Lower half of a flying wing's left panel. Millimetres from the body's centre: x outboard, y ahead, z up.
- Root at x = 115, from y = 138 to -95, 25 thick; tip at x = 606.5.
- Upper half: glued on at z = 1.5.
- Spar: 10 mm tube at y = 18, z = 1.5, ending at x = 230.
- Body socket against twist: 30.5 x 8.5, 17 deep, at y = 65, z = 1.5.
- Stiffener: 400 x 6 x 1, on edge from (122, 92), swept 23 degrees.
- Elevon hinge: 270 x 19 x 0.05 film let into the top skin, on the line from (245, -67) to (514, -152.5); 24 degrees each way.
- Servo: 22.8 x 12.2 case, shaft parallel to the hinge and 54 ahead, arm 120 along it.
- Servo lead: three 1.1 mm cores, entering the body at y = -8.
- Fin tab: 36 x 5 at (201, -43); the fin's heel, 7 thick, notches the trailing edge from y = -99.
- Joint plates: 43 x 18 x 0.5, let into the underside at (115, -40), (115, 120) and (201, -40), the second swept 24.4 degrees.
- Balance mark: (168, 40).
- Lift 17 N at x = 330; lands on grass.
- Presses: one 150 g/litre grade, 3 mm minimum.
- 5,000 a year.

At 150 g a litre a solid panel would be too heavy, so this is a steam-moulded foam shell with 3.2 mm walls, near the thinnest that fills. Ribs remain round the spar, stiffener, lead groove, servo and fin slot, where loads enter.

The 3 mm minimum sets the outer ends of two of these ribs. The spar's rib has its round end centred on the end of the bore, at x = 231; centred 4.2 mm further inboard, it would leave only 1.6 mm of foam at the bore's corners. The stiffener's rib is 7.4 mm wide, with its round end centred on the end of the slot, 1 mm past the strip. At 7 mm wide and centred on the strip's end, it would leave 2.9 mm beside the slot and 2.4 mm at the slot's outer end. Each place has at least 3.1 mm. The upper half moulds the other share of bore and slot, so its designer is asked for the same two ribs.

The upper half is let in only ahead of the hinge and inboard of the tip. The hinge edge and the tip therefore belong wholly to this piece, and no glue line runs through them. Spar bore and stiffener slot lie across the parting plane, so each half moulds its share without a slide.

A 30 x 8 mm key, 13 mm long, enters the body's socket. The lead lies in a narrow slit in the underside with its cores stacked. Two skids are moulded on for landing; the inner one also thickens the foam under the servo. The balance mark stands 1.3 mm proud, enough to feel with a fingertip.

The model, in CadQuery:

```python
"""Left wing, lower half. Drawn as the right one and mirrored at the end: outboard is +X until then, and -X in the result."""

import math
import cadquery as cq

POD = [(-200, 30, 25, 28, 3.4), (-160, 36, 32, 36, 2.8), (-110, 44, 41, 46, 2.3), (-40, 50, 47, 55, 2.0),
       (60, 53, 50, 57, 2.0), (150, 57, 45, 53, 2.2), (220, 57, 39, 50, 2.5), (320, 57, 35, 45, 2.3)]
NOSE_START = 185
NOSE_TIP = 312
NOSE_FULLNESS = 2.3
TAIL_ROUND = -174
TAIL_TIP = -195
BLEND, LEAD_FILLET, TRAIL_FILLET = 1.25, 0.55, 0.085  # how far the wing root flares into the pod
JOINT_Y = 180
WING = [(0, 190, -95, 28, 0), (115, 138, -95, 25, 0), (170, 113, -98, 23, 0), (245, 79, -110, 21, 0), (380, 18, -144, 17.5, 0),
        (515, -43, -179, 14, 0), (548, -58, -187, 13, 0), (570, -73, -193, 12, 0), (586, -93, -198, 10, 0.5),
        (597, -119, -202, 7.5, 2), (603, -148, -206, 5, 4), (606.5, -185, -210, 2, 6)]
WING_RIBS = [140, 170, 205, 245, 290, 335, 380, 425, 470, 505, 530, 548, 561, 572, 581, 588, 593, 597, 600, 602.3, 604, 605.3]
ROOT_X, TIP_X, SWEEP = 115, WING[-1][0], 24.4
EDGE_R = 1.5  # trailing edges are 3 thick, the least that foam fills
CAMBER, REFLEX_AT = 0.45, 0.88  # reflexed aerofoil
SKIDS = [((351, 7, 0), (101, 23, 24)), ((549.5, -93, 0), (91, 19, 17))]
PIP_AT, PIP_R, PIP_H = (168, 40), 3.5, 1.3  # balance marks
DRAFT = 2
SPLIT_Z = 1.5  # the plane between the shells; spar, stiffener and key lie in it
SPAR_Y = 18
SPAR_D = 10
SPAR_FIT = 0.2
SPAR_LEAD = 0.8
SPAR_L = 460
KEY_Y, KEY_W, KEY_H, KEY_L = 65, 30, 8, 13  # root key against twist
GROOVE_W = 2.4
GROOVE_TOP = -1.5
GROOVE_Y = -8
GROOVE_V = 35
STRIP_AT, STRIP_SWEEP, STRIP_L, STRIP_W, STRIP_H = (122, 92), 23, 400, 1, 6  # carbon stiffener, upright between the shells
PLATE_L, PLATE_W, PLATE_T, PLATE_R = 43, 18, 0.5, 3  # plates across the wing joints and under the fins
PLATE_REAR_Y, PLATE_UNDER_Y, PLATE_OVER_Y = -40, 120, 104
WALL = 3.2
RIB_DRAFT = 0.7
WING_TOP_X, WING_TOP_Y, WING_TOP_V, LEAD_LAND, CELL_RIBS = 549, -54, 12, 8, (290, 450)  # the wing's top shell is let in ahead of the hinge
HINGE_IN, HINGE_OUT = (245, -67), (514, -152.5)
HINGE_GAP = 1.6
HINGE_BEVEL = 12.5
TAPE_W, TAPE_T, TAPE_L, TAPE_R, TAPE_SINK = 19, 0.05, 270, 1, 0.35  # the film's seats in wing and elevon set the gap; it is strained 0.7% at full throw
LINK_U, SERVO_V, SERVO_W = 120, 54, -1.4
ROD_STEP = 6
SERVO_L, SERVO_T, SERVO_UP, SERVO_DOWN, SERVO_AXIS = 22.8, 12.2, 6.8, 15.9, 6.1
EARS_L = 32.3
EARS_T = 2.5
ARM_T = 1.5
ARM_L = 14
ARM_TOP = 15
FIN_X = 201
FIN_HEEL_Y = -99
TAB_Y, TAB_L, TAB_T, TAB_Z = -43, 36, 5, -2
CRADLE_OUT = 33


def table(rows, at):
    """The columns of a table at one station, on curves that never overshoot its rows."""
    k = min(max(sum(row[0] <= at for row in rows) - 1, 0), len(rows) - 2)
    step = rows[k + 1][0] - rows[k][0]
    t = min(max((at - rows[k][0]) / step, 0), 1)

    def slope(i, col):
        sides = (min(max(j, 0), len(rows) - 2) for j in (i - 1, i))
        p, q = ((rows[j + 1][col] - rows[j][col]) / (rows[j + 1][0] - rows[j][0]) for j in sides)
        return 2 * p * q / (p + q) if p * q > 0 else 0

    return [(1 - t) ** 2 * ((1 + 2 * t) * rows[k][col] + t * step * slope(k, col))
            + t * t * ((3 - 2 * t) * rows[k + 1][col] + (t - 1) * step * slope(k + 1, col)) for col in range(1, len(rows[0]))]


def aerofoil(y, lead, trail, thick, edge=EDGE_R):
    """Square of the half thickness at y: thickest at a third of the chord, with round edges."""
    s = (lead - y) / (lead - trail)
    return max(1.69 * thick ** 2 * s * (1 - s) ** 2 + edge ** 2 * math.tanh(2 * (y - trail) / edge) * math.tanh(2 * (lead - y) / edge), 0)


def wing_row(x):
    return table(WING, x)


def skin(x, y, end=NOSE_TIP):
    """Square of the half height over (x, y), negative outside the outline, and the share by which the top is fuller than the underside."""
    lead, trail, thick, rise = wing_row(x)
    out = max(y - lead, trail - y)
    wing = aerofoil(y, lead, trail, thick, EDGE_R + rise / 15) if out < 0 else -out * (2 * EDGE_R + out * (LEAD_FILLET if y >= lead else TRAIL_FILLET))
    camber = CAMBER * (REFLEX_AT - min(max((lead - y) / (lead - trail), 0), 1))
    if x >= ROOT_X:
        return wing, camber
    half, top, belly, full = table(POD, y)
    across, size = x / half, ((top + belly) / 2) ** 2
    ends = max((y - NOSE_START) / (NOSE_TIP - NOSE_START), 0) ** NOSE_FULLNESS + max((TAIL_ROUND - y) / (TAIL_ROUND - TAIL_TIP), 0) ** 3 + max((y - end) / 15, 0) ** 3
    pod = size * ((1 - across ** full if across < 1 else -full * math.log(across)) - ends)
    mix = max(1 - abs(pod - wing) / (BLEND * size), 0)
    share = 1 - mix ** 2 / 2 if pod > wing else mix ** 2 / 2
    return max(pod, wing) + BLEND * size * mix ** 3 / 6, share * (top - belly) / (top + belly) + (1 - share) * camber


def height(x, y, side, end=NOSE_TIP):
    """Z of the top (side 1) or the underside (side -1)."""
    square, camber = skin(x, y, end)
    return math.sqrt(max(square, 0)) * (side + camber) + wing_row(x)[3]


def last(inside, start, stop):
    """Where a way from start to stop leaves the skin."""
    for _ in range(30):
        middle = (start + stop) / 2
        start, stop = (middle, stop) if inside(middle) else (start, middle)
    return start


def rib(point, lead, trail, count):
    """A closed section; point(y, side) gives its two faces, closer together toward the edges."""
    ys = [trail + (lead - trail) * (1 + math.cos(math.pi * k / count)) / 2 for k in range(1, count)]
    nose, tail = ((point(y, 1) + point(y, -1)) / 2 for y in (lead, trail))
    points = [nose, *(point(y, -1) for y in ys), tail, *(point(y, 1) for y in ys[::-1])]
    return cq.Wire.assembleEdges([cq.Edge.makeSpline(points, periodic=True, parameters=list(range(len(points) + 1)))])


def wing_skin():
    return cq.Solid.makeLoft([rib(lambda y, side: cq.Vector(x, y, height(x, y, side)), *wing_row(x)[:2], 24) for x in [ROOT_X, *WING_RIBS, TIP_X]])


def lining(x, y, side):
    """Z of a shell's inner face: a ball of the wall's radius rolled under the skin."""
    spots = [(0, 0), *((r * math.cos(math.pi * k / 4), r * math.sin(math.pi * k / 4)) for r in (0.45, 0.8, 0.97) for k in range(8))]
    return side * min(side * height(x + WALL * i, y + WALL * j, side, JOINT_Y + 22) - WALL * math.sqrt(1 - i * i - j * j) for i, j in spots)


def wing_core():
    """All that lies a wall's thickness inside the skin."""
    ribs = []
    for x in [ROOT_X, *WING_RIBS[:12]]:
        lead, trail, *_ = wing_row(x)
        ends = [last(lambda y: lining(x, y, 1) - lining(x, y, -1) > 0.5, (2 * lead + trail) / 3, far) for far in (JOINT_Y + 42, TAIL_TIP - 5)]
        ribs.append(rib(lambda y, side: cq.Vector(x, y, lining(x, y, side)), *ends, 16))
    return cq.Solid.makeLoft(ribs)


def blister(length, width, high, peak=0.5):
    """The lower half of an oval or teardrop from the origin aft, fullest at that share of its length."""
    power = 0.5 * (1 - peak) / peak
    shares = [(1 - math.cos(math.pi * k / 14)) / 2 for k in range(15)]
    side = [(-length * s, width / 2 * (s / peak) ** 0.5 * ((1 - s) / (1 - peak)) ** power) for s in shares]
    drop = cq.Workplane("YZ").spline(side).close().revolve(360, (0, 0, 0), (1, 0, 0)).val()
    drop = drop.transformGeometry(cq.Matrix([[1, 0, 0, 0], [0, 1, 0, 0], [0, 0, 2 * high / width, 0], [0, 0, 0, 1]]))
    return cq.Workplane(obj=drop).cut(cq.Workplane().box(400, 400, 100, centered=(True, True, False)))


def lane(start, stop, width, z=0):
    """The outline of a strip with round ends between two points."""
    dx, dy = stop[0] - start[0], stop[1] - start[1]
    plane = cq.Plane(((start[0] + stop[0]) / 2, (start[1] + stop[1]) / 2, z), (dx, dy, 0), (0, 0, 1))
    return cq.Workplane(plane).slot2D(math.hypot(dx, dy) + width, width).val()


def sunk(place, outline, deep, draft=DRAFT):
    """A drafted cutter that stands on the XY plane of a place and widens upward."""
    return cq.Workplane().placeSketch(outline).extrude(deep, taper=-draft).val().moved(place)


def group(shapes):
    return cq.Workplane().newObject(shapes)


def rounded(width, length, radius):
    return cq.Sketch().rect(width, length).vertices().fillet(radius)


def along_span(x, y, z):
    return cq.Location(cq.Plane((x, y, z), (0, 1, 0), (1, 0, 0)))


HINGE_ENDS = [cq.Vector(x, y, height(x, y, 1) - TAPE_SINK) for x, y in (HINGE_IN, HINGE_OUT)]
HINGE_WAY = (HINGE_ENDS[1] - HINGE_ENDS[0]).normalized()
HINGE = cq.Location(cq.Plane(HINGE_ENDS[0], HINGE_WAY, HINGE_WAY.cross(cq.Vector(0, 0, 1).cross(HINGE_WAY))))
SKIN_SLOPE = 6.8  # of the top skin at the hinge
TAPE = HINGE * cq.Location(((HINGE_ENDS[1] - HINGE_ENDS[0]).Length / 2, 0, 0), (1, 0, 0), SKIN_SLOPE)


def hinge_point(u, v, w=0):
    return cq.Vector((HINGE * cq.Location((u, v, w))).toTuple()[0])


GROOVE_END = hinge_point(LINK_U - ARM_TOP - SERVO_DOWN, GROOVE_V)
GROOVE_KINK = GROOVE_END + HINGE_WAY * ((GROOVE_Y - GROOVE_END.y) / HINGE_WAY.y)
STRIP = cq.Location((*STRIP_AT, SPLIT_Z), (0, 0, 1), -STRIP_SWEEP) * cq.Location((STRIP_L / 2, 0, 0))


def plate_place(x, y, side, turn=0):
    """A flat seat let into the top or the underside, level with the skin at the plate's corners."""
    middle = cq.Location((x, y, 0), (0, 0, 1), turn)
    spots = [(middle * cq.Location((i * PLATE_L / 2, j * PLATE_W / 2, 0))).toTuple()[0] for i in (-1, 1) for j in (-1, 1)]
    a, b, c, d = (cq.Vector(p[0], p[1], height(p[0], p[1], side)) for p in spots)
    seat = cq.Plane((a + b + c + d) / 4, c + d - a - b, (c + d - a - b).cross(b + d - a - c) * side)
    return cq.Location(seat) * cq.Location((0, 0, -PLATE_T))


ROOT_PLATES = [plate_place(ROOT_X, PLATE_REAR_Y, -1), plate_place(ROOT_X, PLATE_UNDER_Y, -1, -SWEEP),
               plate_place(ROOT_X, PLATE_REAR_Y, 1), plate_place(ROOT_X, PLATE_OVER_Y, 1, -SWEEP)]
FIN_PLATE = plate_place(FIN_X, PLATE_REAR_Y, -1)


def plate_seat(place):
    return sunk(place, rounded(PLATE_L + 0.6, PLATE_W + 0.6, PLATE_R), 4, 12)


def plate_land(place):
    """Keeps the wall whole under a plate's seat."""
    return sunk(place * cq.Location((0, 0, -WALL)), rounded(PLATE_L + WALL, PLATE_W + WALL, PLATE_R), 2 * WALL, 30)


def root_key():
    return sunk(along_span(ROOT_X - KEY_L, KEY_Y, SPLIT_Z), rounded(KEY_W, KEY_H, 3), KEY_L + 1)


def spar_hole():
    """From inside the body into the right wing, with a lead-in on each side of the joint."""
    r = (SPAR_D + SPAR_FIT) / 2
    return (
        cq.Workplane("XY", origin=(0, SPAR_Y, SPLIT_Z))
        .polyline([(CRADLE_OUT, 0), (SPAR_L / 2 + 1, 0), (SPAR_L / 2 + 1, r), (ROOT_X + 2, r), (ROOT_X + 0.3, r + SPAR_LEAD), (ROOT_X - 0.3, r + SPAR_LEAD),
                   (ROOT_X - 2, r), (CRADLE_OUT, r)])
        .close()
        .revolve(360, (0, 0, 0), (1, 0, 0))
        .val()
    )


def groove(start, stop, top):
    """A slit in the underside, 1 degree open on each side."""
    return cq.Solid.makeLoft([lane(start, stop, GROOVE_W + 0.6, top - 20), lane(start, stop, GROOVE_W - 0.1, top)], True)


def groove_runs():
    kink = (GROOVE_KINK.x, GROOVE_Y)
    return [((ROOT_X - 3, GROOVE_Y), kink), (kink, (GROOVE_END.x, GROOVE_END.y))]


def wing_grooves():
    return [groove(*run, GROOVE_TOP) for run in groove_runs()]


def strip_slot():
    return sunk(STRIP * cq.Location((0, 0, -STRIP_H / 2 - 0.05)), rounded(STRIP_L + 2, STRIP_W + 0.2, 0.3), STRIP_H + 0.3, 0)


def wing_top_outline(land=0):
    """The corners of the top shell's plan, or with a land those of the pockets under it."""
    def behind(x=None, y=None):
        point = hinge_point(0, WING_TOP_V + land)
        point += HINGE_WAY * ((x - point.x) / HINGE_WAY.x if y is None else (y - point.y) / HINGE_WAY.y)
        return point.x, point.y
    inner, outer, rear = ROOT_X + land, WING_TOP_X - land, WING_TOP_Y + land
    corner = behind(x=HINGE_OUT[0])
    return [*((x, wing_row(x)[0] + (-LEAD_LAND if land else 10)) for x in (outer, inner)), (inner, rear), behind(y=rear), corner, (outer, corner[1])]


def polygon(corners):
    return cq.Wire.makePolygon([cq.Vector(x, y, 0) for x, y in corners], close=True)


def wing_cells():
    """Between the webs for spar, stiffener, lead groove, servo and fin. The first two are rounded about the outer ends of bore and slot."""
    u, fore = LINK_U - ARM_TOP - SERVO_DOWN - 12, SERVO_V + ARM_L + WALL
    servo = [hinge_point(*corner).toTuple()[:2] for corner in ((u, GROOVE_V - 6), (LINK_U + 9, GROOVE_V - 6), (LINK_U + 9, fore), (u, fore))]
    webs = [
        lane((ROOT_X, SPAR_Y), (SPAR_L / 2 + 1, SPAR_Y), SPAR_D + 2 * WALL),
        lane((FIN_X, TAB_Y - TAB_L), (FIN_X, GROOVE_Y), TAB_T + 2 * WALL + 1),
        lane((-STRIP_L / 2 - WALL, 0), (STRIP_L / 2 + 1, 0), STRIP_W + 2 * WALL).moved(cq.Location((0, 0, -SPLIT_Z)) * STRIP),
        *(lane(*run, GROOVE_W + 6) for run in groove_runs()),
        polygon(servo),
        *cq.Workplane().pushPoints([(x, 0) for x in CELL_RIBS]).rect(WALL, 400).vals(),
    ]
    plan = cq.Face.makeFromWires(polygon(wing_top_outline(WALL)))
    outline = plan.cut(*(cq.Face.makeFromWires(web) for web in webs)).clean()

    core = wing_core()
    cells = []
    for face in outline.Faces():
        if face.Area() > 100:
            prism = cq.Solid.extrudeLinear(face, cq.Vector(0, 0, 15), RIB_DRAFT).mirror("XY")
            cells += core.intersect(prism.moved(cq.Location((0, 0, SPLIT_Z + 0.5)))).Solids()
    lands = [plate_land(place) for place in (*ROOT_PLATES, FIN_PLATE)]
    return cq.Workplane(obj=cq.Compound.makeCompound(cells)).cut(group(lands)).solids()


def elevon_zone():
    """All that lies behind the hinge's bevel, between the elevon's ends."""
    v, bevel = HINGE_GAP / 2, math.tan(math.radians(HINGE_BEVEL))
    lean = 20 * math.tan(math.radians(DRAFT))
    left, right = HINGE_IN[0], HINGE_OUT[0]
    ends = (
        cq.Workplane("XZ")
        .polyline([(left - lean, -16), (right + lean, -16), (right - lean, 24), (left + lean, 24)])
        .close()
        .extrude(260)
    )
    return (
        cq.Workplane(cq.Plane(HINGE * cq.Location((0, 0, 0), (1, 0, 0), SKIN_SLOPE) * along_span(-40, 0, 0)))
        .polyline([(v - 3 * bevel, 3), (-70, 20), (-70, -20), (v + 20 * bevel, -20)])
        .close()
        .extrude(380)
        .intersect(ends)
        .val()
    )


def tape_seat():
    return sunk(TAPE * cq.Location((0, 0, -TAPE_T / 2)), rounded(TAPE_L + 0.6, TAPE_W + 0.6, TAPE_R + 0.3), 3, 12)


def servo_pocket():
    """The servo's seat in the top skin, with slots for its ears, room for arm and rod, and a trough for its lead."""
    u0, mid, fit = LINK_U - ARM_TOP + ARM_T / 2, SERVO_V + SERVO_AXIS - SERVO_L / 2, 0.1
    steps = [(u0 - SERVO_DOWN - 9, GROOVE_V - 2, SERVO_V + SERVO_AXIS + 6), (u0 - SERVO_DOWN + 6, mid - SERVO_L / 2 - fit, mid + SERVO_L / 2 + fit),
             (u0 - fit, mid - EARS_L / 2 - fit, mid + EARS_L / 2 + fit), (u0 + EARS_T + fit, mid - SERVO_L / 2 - fit, mid + SERVO_L / 2 + fit),
             (u0 + SERVO_UP + 2, SERVO_V - ARM_L, SERVO_V + ARM_L - 1), (LINK_U + ROD_STEP / 2 + 2, None, None)]
    spans = [(a[0], b[0], a[1], a[2]) for a, b in zip(steps, steps[1:])]
    corners = [(u, aft) for ua, ub, aft, _ in spans for u in (ua, ub)] + [(u, fore) for ua, ub, _, fore in spans[::-1] for u in (ub, ua)]
    return sunk(HINGE * cq.Location((0, 0, SERVO_W - SERVO_T / 2)), cq.Sketch().polygon([*corners, corners[0]]), 20, 1)


def fin_slots():
    tab = sunk(cq.Location((FIN_X, TAB_Y, TAB_Z)), rounded(TAB_T + 0.1, TAB_L + 2, 1), 20, 1)
    heel = sunk(cq.Location((FIN_X, FIN_HEEL_Y - 5, -5)), rounded(8, 10.4, 1), 12)
    return [tab, heel]


def wing_blank():
    wing = cq.Workplane(obj=wing_skin())
    for at, size in SKIDS:
        wing = wing.union(blister(*size, 0.36).translate(at))
    pip = cq.Plane((*PIP_AT, height(*PIP_AT, -1) + PIP_R - PIP_H), (0, 0, 1), (0, -1, 0))
    return (
        wing.union(cq.Workplane(pip).sphere(PIP_R))
        .union(group([root_key()]))
        .cut(group([spar_hole(), strip_slot(), elevon_zone(), tape_seat(), servo_pocket(), *wing_grooves(), *fin_slots()]))
        .cut(group([plate_seat(place) for place in (*ROOT_PLATES, FIN_PLATE)]))
    )


def make_right_wing():
    above_split = cq.Workplane("XY", origin=(0, 0, SPLIT_Z)).polyline(wing_top_outline()).close().extrude(70)
    return wing_blank().cut(above_split).cut(wing_cells())


result = make_right_wing().mirror("YZ")
```
